- Needed: a hand-turned lock that takes the play out of a drone's folding leg, 800 a year.
- Datum: the leg's pivot, measured down the leg.
- Leg: an M12 x 1 male thread from 8.5 to 25 mm. The leg's end piece stops at 33 mm. Two flats 9 mm apart, which let it into the bracket's slot, cut the thread down to 15.5 mm; below the thread the piece is at most 10.6 mm across.
- Bracket: a conical seat of 60 degrees included angle, open downward, 16.5 mm across at its mouth 12 mm below the pivot.
- To fold the leg, the lock must back off clear of the bracket and stay on its thread. It then clamps the folded leg against a flat face 13.2 mm from the pivot, which has a slot 9.2 mm wide for the leg.
- Load when locked: 50 N sideways at the foot, 314 mm from the pivot.
- Worked with bare or gloved fingers, outdoors, without tools.

Play at the pivot is magnified at the foot, so the lock has to wedge. I turn a collar from 6061-T6 bar, with nose and thread cut in one set-up so that they run true.

The nose has the seat's 60 degree angle and grows from 13.6 to 18 mm. It enters the seat by 2.5 mm, about 11 mm from the pivot, where the foot load becomes 50 x 314/11, or about 1.4 kN.

The collar is 16 mm long. Locked, it covers most of the leg's thread. Six turns back it off by 6 mm, clear of the bracket, and about 8 mm of thread stays engaged. The 13.6 mm tip is wider than the 9.2 mm slot, so it also bears on the flat face when the leg is folded.

The 18 mm band is there for the fingers. Below it the collar tapers to 14 mm. The band is only 4.2 mm long, and if it were smooth, wet or gloved fingers would slip on it. So it has a straight knurl of 0.8 mm pitch over its whole length: 71 grooves, 0.3 mm deep. They run out on the cones at both ends of the band. On the nose they stop where it is 17.4 mm across, clear of the seat's 16.5 mm mouth.

CAD program (build123d, mm):

```python
"""Lock collar. Z = 0 is the nose's tip, 9.5 mm below the leg's pivot when locked; the collar runs down from there to Z = -16."""

import math
from build123d import *

KNUCKLE_D = 12
COLLAR_D, COLLAR_L, COLLAR_BAND, COLLAR_END = 18, 16, 8, 14
NOSE_D = 13.6
NOSE_ANGLE = 60
NOSE_SLOPE = math.tan(math.radians(NOSE_ANGLE / 2))
NOSE_L = (COLLAR_D - NOSE_D) / 2 / NOSE_SLOPE
KNURL_PITCH, KNURL_DEPTH = 0.8, 0.3  # straight knurl of the finger band
KNURLS = round(math.pi * COLLAR_D / KNURL_PITCH)


def turned(*profile, mode=Mode.ADD, plane=Plane.XY):
    """Revolves (radius, height) points about the plane's normal."""
    with BuildSketch(Plane(plane.origin, plane.x_dir, -plane.y_dir), mode=Mode.PRIVATE) as section:
        Polygon(*profile, align=None)
    revolve(section.sketch, Axis(plane.origin, plane.z_dir), mode=mode)


with BuildPart() as collar:
    turned((KNUCKLE_D / 2, 0), (NOSE_D / 2, 0), (COLLAR_D / 2, -NOSE_L), (COLLAR_D / 2, -COLLAR_BAND), (COLLAR_END / 2, -COLLAR_L), (KNUCKLE_D / 2, -COLLAR_L))
    with BuildSketch(Plane.XY.offset(-COLLAR_L)):
        with PolarLocations(COLLAR_D / 2, KNURLS, 180 / KNURLS):
            Rectangle(KNURL_DEPTH * math.sqrt(2), KNURL_DEPTH * math.sqrt(2), rotation=45)
    extrude(amount=COLLAR_L, mode=Mode.SUBTRACT)  # 90 degree grooves, which run out on the cones

result = collar.part
```
